- This plate turns the short stroke of a piezo blade into the pan of a camera head, ±30°.
- Datum: the pan axis at mid height; x sideways, with the camera's support on the minus side, in mm.
- Two hinge films, each 0.0075 thick and 2.6 high, are bonded to its front and rear faces with 0.0125 of adhesive. The front one is the pivot; the rear one is pulled and pushed by the blade. Both must be free to bend for 0.08 either side of x = 0.
- Blade: 0.13 of free stroke at the least, 0.09 N when blocked, linear between.
- Head, films and wires resist with 4.3 µN m at 30°.
- Camera's support: a web 0.2 thick with a slot 1.85 high, its near face at x = −0.35.
- 20 a year; used dry.

The lever here is the distance between two films, so I let the plate's thickness set it. A laser-cut edge, 0.02 mm out, would change the ratio by 13%; a sheet's thickness can be measured before cutting.

Phenolic laminate 0.125 mm thick, with two bonds and half of each film, gives 0.1575 mm. Thirty degrees then takes 0.079 mm of stroke, and the resisting torque another 0.046 mm: 0.125 of the 0.13 mm there is. A 0.2 mm plate would need about 0.147 mm and not reach 30°.

The body is 2.6 mm high, to back the films fully, and ends at x = −0.08 so that they can bend. At x = −0.35 it steps down to a tab 1.7 mm high. The shoulders are a stop for the web, and the tab goes through the web's slot and stands out 0.1 mm behind it for glue.

The model, in build123d:

```python
"""Rocker. Its thickness sets the crank, so no cut edge has a part in the ratio.

Drawn lying flat: Y is up, along the pan axis, and Z runs to the rear from the front face, which is 0.016 behind that axis.
"""

from build123d import *

plate_t = 0.2
pan_y = -3.9
rocker_t = 0.125
flexure_gap, flexure_h = 0.16, 2.6  # the films buckle at 0.11 N or more, so a held head stalls the blade; full pan bends them 1.3%, 2% at the root
root_h = 1.7
frame_h = root_h
web_y = -4.25
rocker_out = 0.1


def mirrored(half):
    """The corners of an outline that is symmetric about X, from those of its upper half."""
    return [*[(x, -y) for x, y in half], *half[::-1]]


def rocker_outline():
    """From the flexures to the tab that goes through the web."""
    web = web_y - pan_y
    with BuildSketch() as rocker:
        Polygon(*mirrored([(web - plate_t - rocker_out, frame_h / 2), (web, frame_h / 2), (web, flexure_h / 2), (-flexure_gap / 2, flexure_h / 2)]), align=None)
    return rocker.sketch


with BuildPart() as rocker:
    extrude(rocker_outline(), amount=rocker_t)

result = rocker.part
```
